Folding screwdriver for PH1 screws (ISO 8764) in a pocket tool's handle. Datum: its pivot, x toward the tip when closed, y toward the handle's mouth.

- It turns on a 3.9 mm barrel between 8 mm washers.
- A leaf spring 1.2 mm thick bears on it with 40 to 50 N. The leaf's face is 4.5 mm from the pivot on the -y side, falls away toward the tip at 17° to x, and ends 2 mm past the perpendicular's foot toward the butt. It is the only stop, shut and open.
- The folded pliers lie over it: their back runs from their tip at (15.3, 3.3) to (27.8, 0.1).
- The walls' rim is at y = 5.1 near x = 14.5. The neighbour's finger hold takes x = 15.3 to 19.5. A fingernail must lift this part.
- A 50 N push on the tip must seat it, not fold it. It may swing up to 190°.
- Rain and sweat; 200,000 a year.

A round, fluted tip on a flat cam can't be blanked. Metal injection moulding makes both in one piece, from 420 stainless hardened to 50 HRC.

The base is 4 mm thick, just over the 3.8 mm shank. Its cam has a closed flat with a kick 8 mm out, a round heel, an open flat and a step undercut 5° that butts on the leaf's end.

It swings the full 190°. The shank leans 8°, so its axis passes 1.3 mm to the stop side of the pivot. A 50 N push then gives 65 N mm toward the stop.

The tip is 27 mm from the pivot and 2.5 mm below its line, which keeps the shank under the pliers' back. Four plain vee flutes form the cross.

The finger hold is a hooked lug that ends at x = 14.5: short of the pliers' tip, clear of the neighbour's hold, and 0.6 mm above the rim.

The model, in CadQuery:

```python
"""Cross driver."""

from math import cos, hypot, radians, sin, tan
import cadquery as cq

HOLE = 4
LEAF_T = 1.2
LEAF_SLOPE = 17  # closed, the leaf's face falls away toward the tip at this angle to x
UNDERCUT = 5  # the stop face leans over the leaf's end, so that thrust seats it
DRIVER_SWING = 190  # past straight: a push from the butt seats a driver on its stop
CAM_FLAT, CAM_SHUT, CAM_OPEN, KICK, STEP = 4.5, 2, 3, 8, 1.4  # the flats' distance from the pivot, the leaf's arms that hold it shut and open, the kick's reach, the step's height
RICASSO = (9, -3.9)
CROSS_T = 4
TOOL_L = 27
LUG_TOP, LUG_LIP, LUG_REACH = 5.7, 0.9, 1.6  # a fingernail hooks under it, at the walls' rim
MIDDLE_LUG = 14.5
CORNER_R, ROUNDED = 0.4, (7, 22)  # corners are rounded over this stretch
TIP_Y = -2.5
TIP_LEAN = 8
FLUTE = [(0, 0.25), (-4, 0.55), (-9, 1.4)]  # place along the cross tip, half a wing's thickness


def turned(x, y, angle):
    a = radians(angle)
    return (x * cos(a) - y * sin(a), x * sin(a) + y * cos(a))


def implement(thickness, swing, run, radius):
    """The cam base that all implements share, with a blade that runs from the kick round to the spine."""
    shut = 180 - LEAF_SLOPE
    opened, lean = shut - swing, tan(radians(UNDERCUT))
    step = [turned(CAM_SHUT + lean * (LEAF_T - y), CAM_FLAT + y, opened) for y in (STEP, 0)]
    heel, toe, kick = turned(-CAM_OPEN, CAM_FLAT, opened), turned(CAM_SHUT, CAM_FLAT, shut), turned(-KICK, CAM_FLAT, shut)
    return (
        cq.Workplane("XY")
        .moveTo(*heel)
        .radiusArc(toe, -(hypot(*heel) + hypot(*toe)) / 2)
        .polyline([kick, *run, *step], includeCurrent=True)
        .close()
        .moveTo(0, 0)
        .circle(HOLE / 2)
        .extrude(thickness)
        .edges("|Z")
        .edges(cq.selectors.BoxSelector((ROUNDED[0], -10, -1), (ROUNDED[1], 10, thickness + 1)))
        .fillet(radius)
    )


def lug(x):
    """Its outline, from the foot of its hollow over the lip and down the back."""
    return [
        (x - LUG_REACH, LUG_TOP - 3.2),
        (x - LUG_REACH, LUG_TOP - 1.3),
        (x, LUG_TOP - LUG_LIP),
        (x, LUG_TOP),
        (x - 2.8, LUG_TOP),
        (x - 4.2, LUG_TOP - 1.35),
    ]


# ISO 8764 cross tip, size PH1, with plain vee flutes
r, root = CROSS_T / 2 - 0.1, 14.5
base = implement(CROSS_T, DRIVER_SWING, [RICASSO, (root, -3.2), (root, 2.5), *lug(MIDDLE_LUG)], CORNER_R)
blade = (
    cq.Workplane("XZ")
    .polyline([(0, 0), (1.27 / 2, 0), (r, -2.5), (r, root - TOOL_L - 1), (0, root - TOOL_L - 1)])
    .close()
    .revolve(360, (0, 0, 0), (0, 1, 0))
)
flute = cq.Workplane(
    obj=cq.Solid.makeLoft(
        [cq.Workplane("XY", origin=(wing, wing, z)).rect(r, r, centered=False).val() for z, wing in FLUTE],
        True,
    )
)
for angle in (0, 90, 180, 270):
    blade = blade.cut(flute.rotate((0, 0, 0), (0, 0, 1), angle))

driver = base.union(
    blade.rotate((0, 0, 0), (0, 1, 0), 90)
    .rotate((0, 0, 0), (0, 0, 1), -TIP_LEAN)
    .translate((TOOL_L, TIP_Y, CROSS_T / 2))
)

result = driver
```
